Design the gear-case half that also encloses the motor of a furniture actuator; 20,000 a year, dry rooms. Datum: case's rear face on the screw axis, x along the screw, y toward the cover, z up. The furniture surface is z = -26.

- Cover: meets it at y = 0, with six 4.2 mm screws at (x, z) = (10, ±14), (73.7, -14), (49, 44.5), (77, 44.5), (86, 29).
- Motor: 58 x 85, along y at x 39.3, z 22; face at y = -42.5; 22 mm pilot; two M5 threads at 20 mm radius, 25° above level on either side. Its 15 mm worm enters with it. Its plug, 8.6 x 4.6, goes in from the gear side, 18 mm above the shaft. A cap closes the end.
- Half seats: bearing 32 x 10 from x = 20, 1,000 N either way; hexagonal drum, 35 across flats, x 47.7 to 64.7; the track's root bush, with a flange 44 square, x 84 to 88, four screw heads 4 mm high behind it, and a sleeve 40.4 wide and 38.4 high to x 101.3. The track, 36 wide and 34 high here, leaves through the front.
- Rear pin: 10 mm, along y, at x = -16, z = 0, through a 6 mm lug.
- Lead: 5 mm, leaves rearward at z = 47, in a moulded strain relief with a 7.6 mm round neck; a wall at x = 25.5 grips its waist, 15.6 along y and 7.6 high.
- Lead's socket: 11 along y and 7.6 high, its flanges astride a 1.6 mm wall at x = 67, z = 36.

Everything here opens toward y: the seats at the split, the motor's bore from the far end. So one PA6-GF30 moulding with walls of about 3 mm can hold both, with a 3 mm bulkhead between them for the motor's pilot and screws. The worm passes the pilot's hole of 22 mm.

The motor's bore is a hexagon, 61.5 across flats at the mouth and about 60 at the bulkhead, so draft still leaves the 58 mm can free. The outside tapers the other way, so the wall round the motor thins from 3.7 mm at the bulkhead to 2.1 mm at the mouth.

Thrust is the main load. Walls 2.6 mm thick stand on both sides of the bearing, and three ribs carry the force to the fork. This half has one lug, 8.8 mm thick: 500 N / (8.8 x 10) is about 6 MPa. The lug is cored between spokes to avoid a thick lump.

A lip of 1.4 x 2 mm along the split locates the cover. Screw bosses have 3.6 mm pilots for thread-forming screws, and three of them are cored from behind as well.

The part in FreeCAD (millimetres):

```python
"""Motor housing."""

from math import asin, cos, radians, sin, tan

import FreeCAD as App
import Part
from FreeCAD import Vector

AXIS_Z = 26
DRAFT = 0.5
SLOPE = tan(radians(DRAFT))
LEAD_IN = 0.5
WALL = 3
CASE_L = 105
CASE_HALF, ROOF_HALF = 42.5, 35  # widths from the seam, below and above the shoulder
SHOULDER_Z = 21
LONG_R, EDGE_R = 5, 2.5
POD_AF = 68
POD_R = POD_AF / 2 / cos(radians(30))
MOTOR_X, MOTOR_Z = POD_R, 22
CASE_TOP = MOTOR_Z + POD_AF / 2
POD_END = 131
POD_BORE_AF = 61.5
LIP_W = 1.4
LIP_H = 2
FORK_X, FORK_R, FORK_W = -16, 16, 24
FORK_HOLE, FORK_SLOT, FORK_LEAD_IN = 10.2, 6.4, 0.8  # for a 10 mm clevis pin and a lug of 6 mm plate
RIB, TIE = 2.6, 1.6
CRADLE_Z = 14
CASE_SCREWS = [(10, CRADLE_Z), (10, -CRADLE_Z), (73.7, -CRADLE_Z), (49, 44.5), (77, 44.5), (86, 29)]
CORED_BOSSES = CASE_SCREWS[1:4]  # cored from behind as well, in and under the pod
BOSS_D, BOSS_PILOT, BOSS_PILOT_L, BOSS_CLEAR = 8.4, 3.6, 17, 4.8
CORD_Z = 47
RELIEF_X = 25.5
RELIEF_NECK = 7.6
RELIEF_FLAT, RELIEF_SQUEEZE = 8, 0.3  # the flats of its waist, and how much the case pinches them
SOCKET_X = 67
SOCKET_Z = 36
SOCKET_W = 11
SOCKET_H = 7.6
PLUG_W = 8.6
PLUG_H = 4.6
WIRE_SLOT_Z = 28
WIRE_SLOT_W = 1.8
WIRE_SLOT_L = 4
MOTOR_PILOT_D = 22
MOTOR_BOLT_R = 20
MOTOR_BOLT_ANGLE = 25
MOTOR_BOLT = 5
MOTOR_BOLTS = [(s * MOTOR_BOLT_R * cos(radians(MOTOR_BOLT_ANGLE)), MOTOR_BOLT_R * sin(radians(MOTOR_BOLT_ANGLE))) for s in (1, -1)]  # a driver passes over bearing and brake
MOTOR_SOCKET_R = 18
WORM_HUB_D = 15
DRUM_X, DRUM_L, DRUM_BORE, DRUM_AF, DRUM_PLAY = 47.7, 17, 30, 35, 0.2
DRUM_STOP, DRUM_WALL_TOP, DRUM_WALL_GAP = 1.2, 15.5, 21
BEARING_X = 20
BEARING_D = 32
BEARING_W = 10
BEARING_SHOULDER_D, BEARING_END_PLAY = 26, 0.3
TAIL_X = 5
LOCK_NUT_ROOM = 10.2
TRACK_FROM = 88
TRACK_Y = 18
TRACK_Z = 17
CHANNEL_Y, CHANNEL_Z = 38, 5.5
PORT_Z = 13
COLLAR_HALF = 22
COLLAR_T = 4
COLLAR_WALL = 2.2
SOCKET_PLAY = 0.2  # round the track's ends
COLLAR_GRIP, COLLAR_END_PLAY, MOUTH_PLAY = 0.04, 0.1, 0.1  # the case halves pinch the root bush

X_DIR, Y_DIR, Z_DIR = Vector(1, 0, 0), Vector(0, 1, 0), Vector(0, 0, 1)


def span(u0, u1, v0, v1):
    """Corners of a rectangle between its edges."""
    (u0, u1), (v0, v1) = sorted((u0, u1)), sorted((v0, v1))
    return [(u0, v0), (u1, v0), (u1, v1), (u0, v1)]


def hexagon_corners(u, v, across_flats, turn=0):
    r = across_flats / 2 / cos(radians(30))
    return [(u + r * cos(radians(a + turn)), v + r * sin(radians(a + turn))) for a in range(0, 360, 60)]


def moved_in(corners, amount):
    """Corners of a counterclockwise polygon after its sides move in by that amount."""
    moved = []
    for i, corner in enumerate(corners):
        here = Vector(*corner)
        a = (here - Vector(*corners[i - 1])).normalize()
        b = (Vector(*corners[(i + 1) % len(corners)]) - here).normalize()
        shift = Vector(-a.y - b.y, a.x + b.x) * (amount / (1 + a.dot(b)))
        moved.append((here.x + shift.x, here.y + shift.y))
    return moved


def drafted_polygon(corners, amount, angle=DRAFT):
    """A convex prism from (x, z) corners on the seam toward -Y, whose sides lean in by the draft angle."""
    reach = 2 * CASE_L
    prism = Part.makeBox(2 * reach, amount, 2 * reach, Vector(-reach, -amount, -reach))
    for i, (x, z) in enumerate(corners):
        last_x, last_z = corners[i - 1]
        away = Vector(z - last_z, 0, last_x - x).normalize()
        away = Vector(away.x, -tan(radians(angle)), away.z).normalize()
        side = Part.Plane(Vector(x, 0, z), away).toShape(-3 * reach, 3 * reach, -3 * reach, 3 * reach)
        prism = prism.cut(side.extrude(away * (3 * reach)))
    return prism


def prism_along_x(corners, x0, x1, angle=0):
    """A prism from (y, z) corners, whose sides lean in by the draft angle."""
    if angle:
        return drafted_polygon(corners, x1 - x0, angle).rotated(Vector(0, 0, 0), Z_DIR, 90).translated(Vector(x0, 0, 0))
    points = [Vector(x0, y, z) for y, z in corners]
    return Part.Face(Part.makePolygon(points + points[:1])).extrude(Vector(x1 - x0, 0, 0))


def turned(profile, axis, base=Vector(0, 0, 0)):
    """A solid of revolution from (radius, place along the axis) points."""
    side = Y_DIR if axis == X_DIR else X_DIR
    points = [base + side * r + axis * place for r, place in profile]
    return Part.Face(Part.makePolygon(points + points[:1])).revolve(base, axis, 360)


def rounded(centres, r, y, bows=None):
    """An outline at that y, from the (x, z) centres of its corner radii.

    Sides are straight, or run round the fork's hole: outside it (bow 1) or as the pocket's inner side (bow -1).
    """
    hub = Vector(FORK_X, y, 0)
    points = [Vector(x, y, z) for x, z in centres]
    count = len(points)
    bows = bows or [0] * count
    normals = []
    for i in range(count):
        start, end = points[i], points[(i + 1) % count]
        if bows[i]:
            normals.append(((start - hub).normalize() * bows[i], (end - hub).normalize() * bows[i]))
        else:
            along = (end - start).normalize()
            normals.append((Vector(along.z, 0, -along.x), Vector(along.z, 0, -along.x)))
    edges = []
    for i in range(count):
        corner = points[(i + 1) % count]
        first, last = normals[i]
        following = normals[(i + 1) % count][0]
        a, b = points[i] + first * r, corner + last * r
        if bows[i]:
            middle = hub + ((a - hub) + (b - hub)).normalize() * (a - hub).Length
            edges.append(Part.Arc(a, middle, b).toShape())
        else:
            edges.append(Part.LineSegment(a, b).toShape())
        if (following - last).Length > 1e-6:
            middle = corner + (last + following).normalize() * r
            edges.append(Part.Arc(b, middle, corner + following * r).toShape())
    return Part.Wire(edges)


def case_block(corners, depth, inset, long_r):
    """A drafted, rounded block from the seam toward -Y, or the room inside it."""
    def lengthwise(edge):
        return abs(edge.tangentAt(edge.FirstParameter).x) > 0.99

    block = drafted_polygon(moved_in(corners, inset), depth - inset)
    if long_r:
        block = block.makeFillet(long_r - inset, [e for e in block.Edges if e.CenterOfMass.y < inset - depth + 0.01 and lengthwise(e)])
    rim = [e for e in block.Edges if e.CenterOfMass.y < -1 and not lengthwise(e) and (long_r or e.CenterOfMass.y > inset + 1 - depth)]
    return block.makeFillet(WALL / 2 if inset else EDGE_R, rim)


def case_body(inset, pod):
    """The -Y half of the gear case as a solid, with the hexagonal pod to that depth."""
    roof = [(0, 0), (CASE_L, 0), (CASE_L, MOTOR_Z), (CASE_L - POD_R / 2, CASE_TOP), (POD_R / 2, CASE_TOP), (0, MOTOR_Z)]
    hexagon = hexagon_corners(MOTOR_X, MOTOR_Z, POD_AF)
    body = case_block(roof, ROOF_HALF, inset, LONG_R)
    body = body.fuse(case_block(hexagon, pod, inset, 0)).removeSplitter()
    return body.fuse(case_block(span(0, CASE_L, -AXIS_Z, SHOULDER_Z), CASE_HALF, inset, LONG_R)).removeSplitter()


def case_ribs():
    """Bearing cradle, brake cradle, cross walls and screw bosses of a half, drafted from its floor to the seam"""
    rear, front, collar = BEARING_X, BEARING_X + BEARING_W, TRACK_FROM - COLLAR_T
    cradle_top = SHOULDER_Z - WALL + 0.3
    walls = [
        (rear - RIB, rear, -AXIS_Z, cradle_top), (front, front + RIB, -AXIS_Z, cradle_top),  # thrust walls
        *[(0, front + 1, z - RIB / 2, z + RIB / 2) for z in (CRADLE_Z, 0, -CRADLE_Z)],  # from the cradle to the fork
        *[(x, x + WALL, -AXIS_Z, DRUM_WALL_TOP) for x in (DRUM_X - DRUM_STOP, DRUM_X + DRUM_L + DRUM_STOP - WALL)],  # round the brake drum's ends
        *[(x, x + RIB, -AXIS_Z, CASE_SCREWS[-1][1]) for x in (collar - RIB, TRACK_FROM)],  # on both sides of the root bush's flange, up to a boss
        *[(collar - 1, CASE_L, z - TIE / 2, z + TIE / 2) for z in (0, -PORT_Z)],
        (RELIEF_X - RIB / 2, RELIEF_X + RIB / 2, CORD_Z - 7, CASE_TOP),
        (SOCKET_X - TIE / 2, SOCKET_X + TIE / 2, WIRE_SLOT_Z - 3, CASE_TOP),
        *[(x - TIE / 2, x + TIE / 2, z, CASE_TOP) for x, z in CASE_SCREWS[3:5]],  # ties from the bosses to the wall
        *[(x - TIE / 2, x + TIE / 2, -AXIS_Z, z) for x, z in CASE_SCREWS[2:3]],
        *[(x, CASE_L, z - TIE / 2, z + TIE / 2) for x, z in CASE_SCREWS[5:]],
    ]
    grow = CASE_HALF * SLOPE
    ribs = [drafted_polygon(span(x0, x1, z0, z1), CASE_HALF, -DRAFT) for x0, x1, z0, z1 in walls]
    ribs += [Part.makeCone(BOSS_D / 2, BOSS_D / 2 + grow, CASE_HALF, Vector(x, 0, z), -Y_DIR) for x, z in CASE_SCREWS]
    return ribs


def fork_pockets(depth):
    """The pockets between the spokes, from the slot's side."""
    y, corner_r = -FORK_SLOT / 2, 0.8
    gap = RIB / 2 + corner_r
    near, far = FORK_HOLE / 2 + WALL + corner_r, FORK_R - WALL - corner_r
    end = -0.5 - corner_r

    def beside(angle, side, radius):
        a = radians(angle) + side * asin(gap / radius)
        return (FORK_X + radius * cos(a), radius * sin(a))

    def at_edge(side):
        return (FORK_X + far / tan(radians(60)) + side * gap / sin(radians(60)), far)

    outlines = [
        ([beside(0, 1, near), (end, gap), (end, far), at_edge(1), beside(60, -1, near)], [0, 0, 0, 0, -1]),
        ([beside(60, 1, near), at_edge(-1), (FORK_X, far), beside(120, -1, far), beside(120, -1, near)], [0, 0, 1, 0, -1]),
        ([beside(120, 1, near), beside(120, 1, far), beside(180, -1, far), beside(180, -1, near)], [0, 1, 0, -1]),
    ]
    lean = depth * tan(radians(2 * DRAFT))
    pockets = []
    for centres, bows in outlines:
        pocket = Part.makeLoft([rounded(centres, corner_r, y, bows), rounded(centres, corner_r - lean, y - depth, bows)], True, True)
        pockets += [pocket, pocket.mirror(Vector(0, 0, 0), Z_DIR)]
    return pockets


def fork_lug():
    """The -Y lug of the rear fork, for a 10 mm clevis pin."""
    thick = (FORK_W - FORK_SLOT) / 2
    r, inner, outer = FORK_HOLE / 2, -FORK_SLOT / 2, -FORK_W / 2
    outer_r = FORK_R - thick * tan(radians(2 * DRAFT))
    half = [Vector(FORK_X, inner, 0), Vector(FORK_X, inner, FORK_R), Vector(FORK_X, outer, outer_r), Vector(FORK_X, outer, 0)]
    eye = Part.Face(Part.makePolygon(half + half[:1])).revolve(Vector(FORK_X, 0, 0), -Y_DIR, 180)
    shank = prism_along_x([(inner, -FORK_R), (inner, FORK_R), (outer, outer_r), (outer, -outer_r)], FORK_X, WALL / 2)
    lug = eye.fuse(shank).removeSplitter()
    lug = lug.makeFillet(1.5, [e for e in lug.Edges if abs(e.CenterOfMass.y - outer) < 0.01 and e.CenterOfMass.x < 0])
    lug = lug.makeChamfer(FORK_LEAD_IN, [e for e in lug.Edges if abs(e.CenterOfMass.y - inner) < 0.01 and e.CenterOfMass.x < 0])
    lug = lug.cut(fork_pockets(thick - WALL))  # cored between spokes on the slot's side
    return lug.cut(turned([(0, inner), (r, inner), (r, outer + LEAD_IN), (r + LEAD_IN, outer), (0, outer)], Y_DIR, Vector(FORK_X, 0, 0)))


def seam_band(outer, inner, y0, y1):
    """A band that follows the seam between two insets from the skin."""
    rim = [(0, -AXIS_Z), (CASE_L, -AXIS_Z), (CASE_L, MOTOR_Z), (CASE_L - POD_R / 2, CASE_TOP), (POD_R / 2, CASE_TOP), (0, MOTOR_Z)]
    outside, inside = [
        Part.Face(rounded(moved_in(rim, inset + WALL / 2), WALL / 2, y0)).extrude(Vector(0, y1 - y0, 0))
        for inset in (outer, inner)
    ]
    return outside.cut(inside)


def case_seats():
    """The rooms that both halves close round: bearing, brake drum, root bush, track, strain relief and socket."""
    rear, front, r, shoulder = BEARING_X, BEARING_X + BEARING_W + BEARING_END_PLAY, BEARING_D / 2, BEARING_SHOULDER_D / 2
    seats = [turned([(0, TAIL_X - 1), (LOCK_NUT_ROOM, TAIL_X - 1), (LOCK_NUT_ROOM, rear - 4), (shoulder, rear - 4), (shoulder, rear), (r, rear), (r, front), (shoulder, front), (shoulder, front + 4), (0, front + 4)], X_DIR)]

    x = DRUM_X - DRUM_PLAY / 2
    seats.append(prism_along_x(hexagon_corners(0, 0, DRUM_AF + DRUM_PLAY, 30), x, x + DRUM_L + DRUM_PLAY))
    x, length = DRUM_X - 2 * DRUM_STOP, DRUM_L + 4 * DRUM_STOP
    seats.append(Part.makeCylinder(DRUM_BORE / 2 + 0.3, length, Vector(x, 0, 0), X_DIR))
    seats.append(Part.makeBox(length, DRUM_WALL_GAP, DRUM_WALL_TOP + 1, Vector(x, -DRUM_WALL_GAP / 2, 0)))

    flange, catch = TRACK_FROM - COLLAR_T, TRACK_FROM + COLLAR_END_PLAY
    for x0, x1, y, z, taper in (
        (flange - 2 * RIB, flange, TRACK_Y, TRACK_Z + 1.3, 0),  # the root screws' heads
        (flange, catch, COLLAR_HALF - COLLAR_GRIP, COLLAR_HALF - COLLAR_GRIP, 0),
        (TRACK_FROM, CASE_L - WALL, TRACK_Y + COLLAR_WALL - COLLAR_GRIP, TRACK_Z + COLLAR_WALL - COLLAR_GRIP, DRAFT),
    ):
        lean = 2 * y * SLOPE
        wedge = [(-y, -z), (0, -z - lean), (y, -z), (y, z), (0, z + lean), (-y, z)]
        seats.append(prism_along_x(wedge, x0, x1, taper))

    x = TRACK_FROM - COLLAR_T - 2 * RIB
    y, z, lean = TRACK_Y + MOUTH_PLAY, TRACK_Z + MOUTH_PLAY, CHANNEL_Y * SLOPE
    far, shelf = CHANNEL_Y + SOCKET_PLAY, CHANNEL_Z - SOCKET_PLAY
    channel = [(-y, -z), (0, -z - lean / 2), (y, -z), (y, shelf - lean), (far, shelf), (far, z), (0, z + lean), (-y, z)]
    seats.append(prism_along_x(channel, x, x + CASE_L - TRACK_FROM + 10))

    seats.append(Part.makeCylinder(RELIEF_NECK / 2, RELIEF_X - RIB, Vector(0, 0, CORD_Z), X_DIR))
    x, y, r = RELIEF_X - RIB, RELIEF_FLAT / 2, (RELIEF_NECK - RELIEF_SQUEEZE) / 2
    a, b, c, d = Vector(x, -y, CORD_Z - r), Vector(x, y, CORD_Z - r), Vector(x, y, CORD_Z + r), Vector(x, -y, CORD_Z + r)
    waist = Part.Wire([
        Part.LineSegment(a, b).toShape(),
        Part.Arc(b, Vector(x, y + r, CORD_Z), c).toShape(),
        Part.LineSegment(c, d).toShape(),
        Part.Arc(d, Vector(x, -y - r, CORD_Z), a).toShape(),
    ])
    seats.append(Part.Face(waist).extrude(Vector(2 * RIB, 0, 0)))

    width, height = SOCKET_W + 0.1, SOCKET_H + 0.1
    seats.append(Part.makeBox(2 * TIE, width, height, Vector(SOCKET_X - TIE, -width / 2, SOCKET_Z - height / 2)))
    return seats


def boss_cores():
    r, top = BOSS_CLEAR / 2, -BOSS_PILOT_L - RIB
    return [Part.makeCone(r - 0.3, r, CASE_HALF + top, Vector(x, top, z), -Y_DIR) for x, z in CORED_BOSSES]


room = case_body(WALL, CASE_HALF).cut(case_ribs()).removeSplitter()

housing = case_body(0, POD_END).fuse(fork_lug()).removeSplitter()
housing = housing.cut(room).removeSplitter()
housing = housing.fuse(seam_band(WALL - LIP_W, WALL - 0.05, 0, LIP_H)).removeSplitter()  # locates the cover
notch = RELIEF_NECK + 0.4
housing = housing.cut(Part.makeBox(2 * RELIEF_X, LIP_H, notch, Vector(-RELIEF_X, 0, CORD_Z - notch / 2)))
housing = housing.cut(case_seats()).removeSplitter()

# the worm's way in
r = WORM_HUB_D / 2 + 1
housing = housing.cut(Part.makeCone(r + 0.5, r, CASE_HALF, Vector(MOTOR_X, 0, MOTOR_Z), -Y_DIR))

bore_r = 2
bore = hexagon_corners(MOTOR_X, MOTOR_Z, POD_BORE_AF - 2 * bore_r)
lean = (POD_END - CASE_HALF) * SLOPE
housing = housing.cut(Part.makeLoft([rounded(bore, bore_r, -POD_END), rounded(bore, bore_r - lean, -CASE_HALF)], True, True))

# bulkhead: motor pilot, screws and plug
y = WALL - CASE_HALF
openings = [Part.makeCylinder(MOTOR_PILOT_D / 2 + 0.05, WALL, Vector(MOTOR_X, y, MOTOR_Z), -Y_DIR)]
for x, z in MOTOR_BOLTS:
    openings.append(Part.makeCylinder(MOTOR_BOLT / 2 + 0.4, WALL, Vector(MOTOR_X + x, y, MOTOR_Z + z), -Y_DIR))
plug_z = MOTOR_Z + MOTOR_SOCKET_R
plug = span(MOTOR_X - PLUG_W / 2, MOTOR_X + PLUG_W / 2, plug_z - PLUG_H / 2, plug_z + PLUG_H / 2)
openings.append(Part.Face(rounded(plug, 1, y)).extrude(Vector(0, -WALL, 0)))
housing = housing.cut(openings)

for x, z in CASE_SCREWS:
    depth = BOSS_PILOT_L if (x, z) in CORED_BOSSES else (CASE_HALF if z < SHOULDER_Z else ROOF_HALF) - WALL - 1
    r = BOSS_PILOT / 2
    housing = housing.cut(turned([(0, 0), (r + LEAD_IN, 0), (r, -LEAD_IN), (r - depth * SLOPE, -depth), (0, -depth)], Y_DIR, Vector(x, 0, z)))
housing = housing.cut(boss_cores())

# keeps the motor's wires off the worm
wire_slot = span(SOCKET_X - TIE, SOCKET_X + TIE, WIRE_SLOT_Z - WIRE_SLOT_W / 2, WIRE_SLOT_Z + WIRE_SLOT_W / 2)
housing = housing.cut(drafted_polygon(wire_slot, WIRE_SLOT_L, 2))

result = housing.removeSplitter()
Part.show(result)
```
